30,000 seals a year are wanted for the filler cap of a pesticide tank. The cap turns by an eighth of a turn to close, many times a day, so the seal slides on the rim as it is pressed.

All diameters share one axis. The neck's rim is flat, from 89 to 95.8 mm across. The cap's flat underside stops 2.7 mm above it when shut. A round lip, 86 mm outside and 6 mm deep, hangs from the cap inside the rim, and the cap's skirt is 102.6 mm inside. The seal must stay on the cap when that is lifted off, and come off by hand for washing. It only has to stop slopping liquid, as a breather keeps the tank at air pressure. Closing force must suit a gloved hand.

A solid rubber ring would need a hard twist to seal on a moulded rim. Closed-cell EPDM sponge follows small unevenness under light pressure, soaks up hardly any water and stands weather. Oils and the solvents in some pesticides do swell it, so the ring must be washed after such a fill, and replaced once it sits loose on the lip. A flat ring can be cut from sheet on a steel-rule die, which costs little to make.

The sheet is 4 mm thick. In the 2.7 mm gap it is squeezed by 1.3 mm, about a third, which leaves some travel for tolerance in cap and neck.

The bore is 84.1 mm, 1.9 mm less than the lip. That 2 % stretch holds the ring on the cap without glue, and it still peels off for washing. The outside is 95.5 mm before stretching, so the ring covers the rim and stays clear of the 102.6 mm skirt.

The model, in CadQuery:

```python
"""Cap gasket."""

import cadquery as cq

NECK_D = 96

GASKET = (NECK_D - 11.9, NECK_D - 0.5, 4)

bore, d, height = GASKET

result = cq.Workplane("XY").circle(d / 2).circle(bore / 2).extrude(height)
```
